- One of six posts that carry a 3 mm sheet side cover away from a vehicle's side plate.
- Datum: the side plate's outer face, 12 mm steel. The cover's inner face lies 112 mm out and parallel to it.
- The cover has an 11 mm hole on each post's axis, for an M10 x 20 bolt put in from outside.
- The cover comes off for service, so the post must stay behind and hold the thread.
- Someone may step on the cover's edge: take 1 kN across the post's outer end.
- Outdoors, with mud and washing.
- 240 a year.

A 1 kN foot load at 112 mm bends the post's root with 112 N·m. A 25 mm round bar has a section modulus of 1,534 mm³, so it sees 73 MPa, which mild steel S235 carries well.

I saw it from bright bar to 112 mm and weld one end to the side plate. The other end is drilled and tapped M10, 22 mm deep. The bolt passes 3 mm of cover and uses 17 mm of that, so it can't bottom. The hole is blind and ends far from the root, where the bending is greatest, and it leaves 7.5 mm of wall round the thread.

The model, in FreeCAD:

```python
"""Cover post, along z. Its tapped outer end lies on z = 0, against the cover; the side plate's outer face is at z = -112."""

import FreeCAD as App
import Part
from FreeCAD import Vector

PITCH = {3: 0.5, 4: 0.7, 5: 0.8, 6: 1, 8: 1.25, 10: 1.5, 12: 1.75, 16: 2, 20: 1.5}
TAP_DRILL = {3: 2.5, 4: 3.3, 5: 4.2, 6: 5, 8: 6.8, 10: 8.5, 12: 10.2, 16: 14, 20: 18.5}
FRAME_IN, MAIN_T = 340, 12
FRAME_OUT = FRAME_IN + MAIN_T
CASE_IN = 452
WALL_T = 12
CASE_OUT = CASE_IN + WALL_T
COVER_POST_D, COVER_POST_THREAD = 25, (10, 22)


def tapped_end(z, d, depth, way=1):
    """A blind tapped hole along z with its drill's point; way is the direction into the metal."""
    core = TAP_DRILL[d] / 2
    drilled = depth + 3 * PITCH[d]
    axis = Vector(0, 0, way)
    thread = Part.makeCylinder(d / 2, depth, Vector(0, 0, z), axis)
    drill = Part.makeCylinder(core, drilled - depth, Vector(0, 0, z + way * depth), axis)
    point = Part.makeCone(core, 0, 0.6 * core, Vector(0, 0, z + way * drilled), axis)
    return thread.multiFuse([drill, point])


length = CASE_OUT - FRAME_OUT
post = Part.makeCylinder(COVER_POST_D / 2, length, Vector(0, 0, -length))
post = post.cut(tapped_end(0, *COVER_POST_THREAD, -1))

result = post.removeSplitter()
Part.show(result)
```
